- Clamps the bonnet of a boiler drain valve to its body, and comes off when the working parts are serviced.
- Datum: the joint face between body and bonnet; up is positive.
- Body: male thread 3 3/8-12 UN, from −17 mm to just under the datum.
- Bonnet: flange 82 mm across, top at +7 mm. Above it stands a 58 mm collar up to +15 mm, then a tube under 48 mm. The nut goes on over this tube.
- Obstacle: the edge of the body's outlet end reaches −23.4 mm, 50 mm from the axis. The nut must turn clear of it.
- Load: 20 kN of clamping; the 41 bar test lifts the bonnet with 17 kN.
- Turned by a large spanner, in hot and damp surroundings.
- 3,000 a year.

The nut has to pull 20 kN through a wide, short thread and still clear the outlet end. I cast it in phosphor bronze in sand, and then bore, face and thread it.

Eight flats, 96 mm across, measure 104 mm over corners; a hexagon would measure 111 mm. The wall left at the flats is 4.9 mm beside the thread relief.

The foot sits at −18 mm, about 5 mm above the outlet's edge. The thread is 20 mm long, and a relief of 86.2 mm diameter behind it lets the tool run out and houses the flange.

The lip has a 59 mm hole, 0.5 mm clear of the collar all round. Its top slopes down outwards, so it is thinnest at the relief, about 5.2 mm. Shear there is 20,000 / (π × 86 × 5.2) = 14 MPa.

CAD program (CadQuery, mm):

```python
"""Union nut. Heights run up from its foot, which sits 18 mm below the joint face; only UNION_Z and FLANGE_TOP_Z count from the valve's own origin, 124 mm below that face."""

import math
import cadquery as cq

INCH = 25.4
NECK_D = 3.375 * INCH
RELIEF = 0.5
FLANGE_TOP_Z = 131
UNION_AF = 96
UNION_Z = 106
UNION_HIGH = 33
UNION_SHOULDER = 26.5
UNION_CHAMFER = 2.5
UNION_CROWN_D = 67
UNION_HOLE = 59
UNION_THREAD = 20
UNION_DEPTH = FLANGE_TOP_Z - UNION_Z


def corners(across_flats, sides=6):
    return across_flats / math.cos(math.pi / sides)


def section(*points):
    """Half of a round piece's section, through (diameter, height) corners and back along the axis."""
    half = [(0, points[0][1]), *[(d / 2, z) for d, z in points], (0, points[-1][1])]
    return cq.Workplane("XZ").polyline(half).close()


UNION_OVER = corners(UNION_AF, 8) + 0.2
UNION = [(UNION_AF - 1, 0), (UNION_OVER, UNION_CHAMFER), (UNION_OVER, UNION_SHOULDER), (UNION_AF - 1, UNION_SHOULDER + UNION_CHAMFER), (UNION_CROWN_D, UNION_HIGH)]

blank = section(*UNION).revolve(360, (0, 0, 0), (0, 1, 0))
bore = section(
    (NECK_D, 0), (NECK_D, UNION_THREAD), (NECK_D + RELIEF, UNION_THREAD), (NECK_D + RELIEF, UNION_DEPTH)
).revolve(360, (0, 0, 0), (0, 1, 0))

nut = (
    cq.Workplane("XY")
    .polygon(8, corners(UNION_AF, 8))
    .extrude(UNION_HIGH)
    .intersect(blank)
    .cut(bore)
    .cut(cq.Workplane("XY").circle(UNION_HOLE / 2).extrude(UNION_HIGH))
)

result = nut
```
